- Floor panel just inside the rear service door of a guarded robot cell. A fitter steps on it.
- It lies on a welded grid of 76.2 mm square steel tubes with level tops. Datum: centreline of the left bearer (x) and of the front cross tube (y).
- Bearers run along y at x = 0, 377.9 and 755.7. Cross tubes run along x at y = 0 and 1,480.
- Behind y = 1,442 the door posts leave room only from x = 3 to x = 793.
- Load: one person with tools, 110 kg, on one foot anywhere.
- Dry indoor floor; the grid is painted after the panel is on.
- 20 a year.

The panel only has to bridge the gaps between bearers, 302 mm clear. I take 1,080 N in mid-gap, carried by a strip 300 wide: 1,080 x 302 / 4 over 300 x 3.04² / 6 gives 176 MPa, under the 235 of S235. The next thinner sheet, 1.9 mm, would reach about 450 MPa and stay bent. So it is 3.04 mm plate, laser cut.

It measures 770 x 1,480, from x = 15 to 785 and y = -10 to 1,470. That clears both door posts, by 12 and 8 mm, and still laps every outer tube by at least 23 mm, enough for a fillet weld along the edge. There are no holes or folds. The tubes stiffen it, and welding needs no screws that could work loose underfoot.

CAD program (build123d, mm):

```python
"""Deck plate. The origin is the middle of its underside, at x = 400, y = 730 from the tubes' datum; z = 0 is the tubes' tops."""

from build123d import *

CUT = Mode.SUBTRACT
PLATE_3 = 3.04


def block(x0, x1, y0, y1, z0, z1, r=0, plane=Plane.XY, mode=Mode.ADD):
    """A rectangle, with corner radius r, extruded from z0 to z1."""
    with BuildSketch(plane.offset(z0)) as outline:
        with Locations(((x0 + x1) / 2, (y0 + y1) / 2)):
            RectangleRounded(x1 - x0, y1 - y0, r) if r else Rectangle(x1 - x0, y1 - y0)
    extrude(outline.sketch, z1 - z0, dir=plane.z_dir, mode=mode)


def slab(w, h, z0, z1, r=0, x=0, y=0, plane=Plane.XY, mode=Mode.ADD):
    block(x - w / 2, x + w / 2, y - h / 2, y + h / 2, z0, z1, r, plane, mode)


def boss(d, z0, z1, spots=((0, 0),), plane=Plane.XY, mode=Mode.ADD):
    with BuildSketch(plane.offset(z0)) as outline:
        with Locations(*spots):
            Circle(d / 2)
    extrude(outline.sketch, z1 - z0, dir=plane.z_dir, mode=mode)


def bore(d, z0, z1, spots=((0, 0),), plane=Plane.XY):
    boss(d, z0, z1, spots, plane, CUT)


w = 770
h = 1480
t = PLATE_3
holes = ()
r = 0

with BuildPart() as part:
    slab(w, h, 0, t, r)
    for d, spots in holes:
        bore(d, 0, t, spots)

result = part.part
```
